- Keeps loose cables in a robot's elbow off a spinning pulley and its belt.
- Datum: pulley axis, and the front plate's inner face as z = 0; the belt leaves toward +x.
- Pulley: 57 mm across its flanges, from z = -16.5 to -28.5, with screw heads to -31.5; up to 2,750 rpm.
- A fixed-centre plastic tube, 27 mm outside, runs out along the axis to z = -41.
- The reducer's body ends at z = -12.5.
- Mounting: a steel motor plate, which shifts up to 1.5 mm each way along x to tension the belt; at mid-shift it starts at x = 18, with its rear face at z = -46 and M4 threads at x = 24, y = ±36.5.
- Load: cables leaning on it, and a hand during service.
- It goes on from the rear after the belt, past the motor on the plate's rear face: 60 mm square, from x = 18 and centred on y = 0, with a socket 21 mm wide that stands out to x = 11.
- 300 pieces a year.

The guard is a hood round the pulley with feet at another level, a shape that would need a costly mould. At 300 a year I sinter it from PA12, which needs no tool and is tough enough for cables and hands.

The hood is half round, 34 mm in outer radius with a 2.5 mm wall, so it clears the pulley's flanges by at least 1.6 mm. Its floor leaves 2 mm over the screw heads, and its rim ends 1 mm from the reducer. The rear edge is rounded, since cables lie against it.

A slot of 16 mm radius in the floor passes the tube with at least 1 mm to spare. It is open toward the belt's side, where the hood stops at x = 17, just before the motor plate.

Two posts, 9 x 11 mm, reach back past the plate's edge to 3 mm ears on its rear face. There the M4 screws can be reached with the belt in place.

The model, in CadQuery:

```python
"""J4 belt guard."""

import cadquery as cq

CLEAR = {3: 3.4, 4: 4.5, 5: 5.5, 6: 6.6, 8: 9, 10: 11, 14: 15.5, 16: 18}

SPACER_L = 40
J4_PLATE_T = 6
GUARD_R, GUARD_WALL, GUARD_Z, GUARD_END, GUARD_NOTCH = 34, 2.5, (-36, -13.5), 17, 16  # a hood keeps the cables off the J4 pulley and belt
GUARD_EAR, GUARD_EAR_T, GUARD_POST = (22, 11), 3, 9
GUARD_SCREWS = [(24, -36.5), (24, 36.5)]
GUARD_SEAT = -SPACER_L - J4_PLATE_T


def guard_outline(radius, z):
    return (
        cq.Workplane("XY", origin=(GUARD_R, 0, z))
        .slot2D(2 * GUARD_R + 2 * radius, 2 * radius)
    )


back, front = GUARD_Z
guard = (
    guard_outline(GUARD_R, back)
    .extrude(front - back)
    .faces("<Z")
    .edges()
    .fillet(GUARD_WALL + 1)
    .cut(guard_outline(GUARD_R - GUARD_WALL, back + GUARD_WALL).extrude(front - back))
    .cut(guard_outline(GUARD_NOTCH, back).extrude(GUARD_WALL))  # the guide tube passes here
)

# the hood ends at GUARD_END
beyond = (
    cq.Workplane("YZ", origin=(GUARD_END, 0, 0))
    .rect(4 * GUARD_R, 4 * GUARD_R)
    .extrude(4 * GUARD_R)
)
guard = guard.cut(beyond)

for _, y in GUARD_SCREWS:
    ear = (
        cq.Workplane("XY", origin=(GUARD_END - GUARD_POST, y, GUARD_SEAT - GUARD_EAR_T))
        .box(*GUARD_EAR, GUARD_EAR_T, centered=(False, True, False))
    )
    post = (
        cq.Workplane("XY", origin=(GUARD_END - GUARD_POST, y, GUARD_SEAT))
        .box(GUARD_POST, GUARD_EAR[1], back + GUARD_POST - GUARD_SEAT, centered=(False, True, False))
    )
    guard = guard.union(ear).union(post)

screw_holes = (
    cq.Workplane("XY", origin=(0, 0, GUARD_SEAT - GUARD_EAR_T))
    .pushPoints(GUARD_SCREWS)
    .circle(CLEAR[4] / 2)
    .extrude(GUARD_EAR_T)
)
result = guard.cut(screw_holes)
```
